We need the terminal for the negative end of the toy's battery pack. It backs a coil spring, 4.8 across, that will be soldered to its face and presses on the cell with 5 to 7 N, and it passes the current, 0.5 A at peak, to a soldered lead 0.8 mm thick.

Take the cell's axis as datum. The part drops into a slot at the end of the bay, 12 long and 1.05 deep, with an opening 8 wide toward the cell. The bay's floor is 7.3 below the axis and its underside 8.6 below. A way of 3.0 by 1.3 leads through the floor, and the lead comes from underneath. The closed door lies 7.7 above the axis. The part must not lift out when cells are changed. Cells may leak, so it needs protection from rust. 200,000 a year.

Since a separate coil does the pressing, this can be a soft plate. Mild steel strip, 0.4 thick, is cheaper than spring bronze, solders well once nickel plated, and folds without cracking. At this volume it is stamped.

The plate is 11.7 by 14.4, which fits the slot's length with 0.3 of play and stays 0.5 under the door. The spring pushes it flat against the end wall.

A tail 2.4 wide goes down through the floor and is folded under it toward the cell, with an inside radius of 0.4, equal to the thickness. The fold locks the plate against lifting, and no screw or glue is needed. Near the tail's end a hole of 1.2 takes the lead for soldering, on the side that faces the wiring. The corners are rounded by 0.4, so they do not catch in the slot.

CAD program (build123d, mm):

```python
"""Minus contact. The origin lies on the cell's axis, at the bay's end wall; +Y points down, to the bay's floor."""

import math
from build123d import *

S = "smooth"  # marks an outline point that a curve runs through; a number in its place is a corner radius
WALL = 1.3
GAP = 0.15
CELL_PITCH = 14.8
CELL_Y = 21.5
BAY_FLOOR = 14.2
BAY_WALL = WALL
CONTACT_T, CONTACT_W, CONTACT_H, DIMPLE, TAIL, TAIL_HOLE = 0.4, 12, 14.4, (3, 1.3), (2.4, 5), (1.2, 1.3)


def rect(x0, x1, z0, z1, r=0):
    return [(x, z, r) if r else (x, z) for x, z in ((x0, z0), (x1, z0), (x1, z1), (x0, z1))]


def outline(points, grow=0.0, y=0.0):
    """The closed wire through (x, z) points in the plane at y, grown outward."""
    n = len(points)
    at = [Vector(p[0], y, p[1]) for p in points]
    turn = math.copysign(1, sum(at[i - 1].X * at[i].Z - at[i].X * at[i - 1].Z for i in range(n)))
    ways = [(at[(i + 1) % n] - at[i]).normalized() for i in range(n)]
    outs = [Vector(w.Z, 0, -w.X) * turn for w in ways]
    at = [p + (outs[i - 1] + outs[i]) * (grow / (1 + outs[i - 1].dot(outs[i]))) for i, p in enumerate(at)]
    edges, run = [], []
    for i in [*range(n), 0]:
        mark = points[i][2] if len(points[i]) > 2 else 0
        if mark == S:
            run.append(at[i])
            continue
        a, b = ways[i - 1], ways[i]
        radius = mark and max(mark + grow * math.copysign(1, outs[i].dot(a)), 0.3)
        half = math.acos(max(-1, min(1, a.dot(b)))) / 2
        enter, leave = at[i] - a * (radius * math.tan(half)), at[i] + b * (radius * math.tan(half))
        if run:
            edges.append(Edge.make_spline(run + [enter]) if len(run) > 1 else Edge.make_line(run[0], enter))
            if radius:
                edges.append(Edge.make_three_point_arc(enter, at[i] + (b - a).normalized() * (radius / math.cos(half) - radius), leave))
        run = [leave]
    return Wire(edges)


def block(x0, x1, y0, y1, z0, z1):
    return Solid.make_box(abs(x1 - x0), abs(y1 - y0), abs(z1 - z0), Plane((min(x0, x1), min(y0, y1), min(z0, z1))))


def cut(*shapes):
    add(list(shapes), clean=False, mode=Mode.SUBTRACT)


BASE = (Align.CENTER, Align.CENTER, Align.MIN)
BAY_UNDER = BAY_FLOOR - BAY_WALL - 0.05  # where a folded tail lies against the bay's floor


def contact(length, tail, dimple=None, folded=True):
    """A plated strip whose X runs along the bay's end wall; +Z faces the cell. Its tail, toward +Y for 1 and -Y for -1, goes through the floor and is folded under it."""
    (d, high), (wide, long), (hole, back), t = DIMPLE, TAIL, TAIL_HOLE, CONTACT_T
    end, knee = CONTACT_H / 2 + long, CELL_Y - BAY_UNDER - t
    with BuildPart() as part:
        with BuildSketch() as flat:
            Rectangle(length - 2 * GAP, CONTACT_H)
            with Locations((0, tail * (end - long / 2))):
                Rectangle(wide, long)
            fillet(flat.vertices(), t)
            with Locations((0, tail * (end - back))):
                Circle(hole / 2, mode=Mode.SUBTRACT)
        extrude(amount=t)
        if dimple is not None:
            with Locations((dimple, 0, t)):
                Cone(d / 2 + high, d / 2, high, align=BASE)
            with Locations((dimple, 0, 0)):
                Cone(d / 2 + high, d / 2, high, align=BASE, mode=Mode.SUBTRACT)
        if folded:
            hinge, allowance = Axis((0, tail * knee, 2 * t), (tail, 0, 0)), 1.5 * t * math.pi / 2
            tip = part.part & block(-wide, wide, tail * (knee + allowance), tail * end, 0, t)
            cut(block(-wide, wide, tail * knee, tail * (end + 1), -1, 1))
            bend = Solid.revolve(Face(outline(rect(-wide / 2, wide / 2, 0, t), y=tail * knee)), 90, hinge)
            add([bend, tip.translate((0, -tail * allowance, 0)).rotate(hinge, 90)])
    return part.part


CONTACTS = {"left bridge": (CONTACT_W + CELL_PITCH, -1, -CELL_PITCH / 2), "right bridge": (CONTACT_W + CELL_PITCH, 1, -CELL_PITCH / 2), "plus": (CONTACT_W, -1, 0), "minus": (CONTACT_W, 1, None)}

result = contact(*CONTACTS['minus'])
```
